This foot holds a short mast upright on the plastic canopy of a cleaning drone. The mast is a 10 mm tube with a 7 mm bore, 126 mm long, bonded in; it carries a 60 g satellite receiver about 150 mm above the canopy, whose 4 mm lead runs down inside. With the hole's axis and the canopy's upper face as datum, the shelf is 2 mm thick with a 12.5 mm hole, has 15 mm free around the axis, and can be reached from below, where 20 mm are clear. It lives outdoors with rotor vibration and spray; the maker builds 100 drones a year.

Everything here is round about one axis, so the foot is turned from 6061 bar, from both ends, and anodised against the wet.

A flange 22 mm across and 3 mm thick spreads the mast's rocking over the thin shelf and stays inside the 15 mm that is free. Below it an M12 x 1 stub, 10 mm long, takes the shelf and a thin nut, 8 mm together. The thread's relief ends 2 mm below the flange, within the shelf's thickness, so the nut runs on full thread.

Above, a socket 10.2 mm wide and 20 mm deep gives the glue twice the tube's diameter in length. The tube stands on a step, where the bore narrows to 6 mm; the 4 mm lead still passes. Outside, the foot tapers from 16 to 12.5 mm, so most metal lies at the bottom, where the mast's bending is greatest.

The model, in FreeCAD:

```python
"""Mast foot."""

import FreeCAD as App
import Part
from FreeCAD import Vector

MAST_FOOT = [(6.25, 45), (8, 3), (11, 3), (11, 0), (6, 0), (6, -0.5), (5.3, -0.5), (5.3, -2), (6, -2), (6, -9.3), (5.3, -10)]
MAST_FOOT_BORE = [(3, -10), (3, 25), (5.1, 25), (5.1, 45)]


def spin(*outlines):
    """Revolves (radius, z) points about z; one outline alone is closed along the axis."""
    points = [p for outline in outlines for p in outline]
    if len(outlines) == 1:
        points = [(0, points[0][1]), *points, (0, points[-1][1])]
    points = [Vector(r, 0, z) for r, z in points]
    face = Part.Face(Part.makePolygon(points + points[:1]))
    return face.revolve(Vector(0, 0, 0), Vector(0, 0, 1), 360)


result = spin(MAST_FOOT, MAST_FOOT_BORE)
Part.show(result)
```
